The tail of a robot's crank carries balance weights on both sides of a swinging rod, and this is the single weight on the narrow side. It seats on a flat vertical face 1,380 mm behind the crank's turning axis, on a strip that runs from 168 mm below the axis to 286 mm above it and from 62 to 110 mm beside the rod's middle plane; the rod fills 55 mm of that side, and fixed screw heads stand 138 mm out. Its screws go into two M24 threads in the strip, 44 mm deep, which lie 85 mm below and 200 mm above the axis and 87 mm from the rod's middle plane. It must add at least 1,000 N m about the axis with the crank level and hold fast while the tail swings from 20° below level to 120° above; 30 are needed a year.

The strip is 48 mm wide, so the weight is one plate on edge, 50 mm thick. That leaves 7 mm to the rod and 26 mm to the screw heads. S235 is dense and cuts readily by flame; only the seat needs milling.

The plate is 458 mm high, 2 mm more than the strip at each end, and reaches back to a radius of 1,830 mm. It weighs about 75 kg with its centre 1.6 m out: 75 x 9.81 x 1.6 = 1,180 N m. The rear edge is an arc about the crank's axis, so the corners sweep no further than the middle.

Two M24 screws run through the plate from the rear. Their heads lie in 40 mm counterbores, which leave 5 mm of steel on each side. The 26 mm holes are 360 mm long and are drilled from both ends to meet in the middle.

The part in FreeCAD (millimetres):

```python
"""Thin weight, drawn lying flat: x runs forward and y up from the crank's axis, and z from the plate's outer face toward the rod."""

import FreeCAD as App
import Part
from FreeCAD import Vector

CLEAR = {3: 3.2, 4: 4.5, 6: 6.6, 8: 9, 10: 11, 12: 13.5, 16: 17.5, 20: 22, 24: 26}  # ISO 273
SPOT = {8: 15, 10: 18, 12: 20, 16: 26, 20: 33, 24: 40}
CRANK_END = -1380
CRANK_UNDER = -170
CRANK_TOP = 288
TAIL_R = 1830
FAR_SLAB = 50
SLAB_SCREWS, SLAB_SEAT = (-85, 200), -1740

thick = FAR_SLAB

slab = Part.makeBox(CRANK_END + TAIL_R + 10, CRANK_TOP - CRANK_UNDER, thick, Vector(-TAIL_R - 10, CRANK_UNDER, 0))
part = slab.common(Part.makeCylinder(TAIL_R, thick)).Solids[0]
corners = [e for e in part.Edges
           if e.CenterOfMass.x < SLAB_SEAT and abs(e.CenterOfMass.z - thick / 2) < 0.001]
part = part.makeFillet(12, corners)

cuts = []
for y in SLAB_SCREWS:
    # counterbores
    cuts.append(Part.makeCylinder(SPOT[24] / 2, TAIL_R + SLAB_SEAT + 1, Vector(SLAB_SEAT, y, thick / 2), Vector(-1, 0, 0)))
    # screws
    cuts.append(Part.makeCylinder(CLEAR[24] / 2, CRANK_END - SLAB_SEAT + 2, Vector(SLAB_SEAT - 1, y, thick / 2), Vector(1, 0, 0)))

for cut in cuts:
    part = part.cut(cut)

result = part.removeSplitter()
Part.show(result)
```
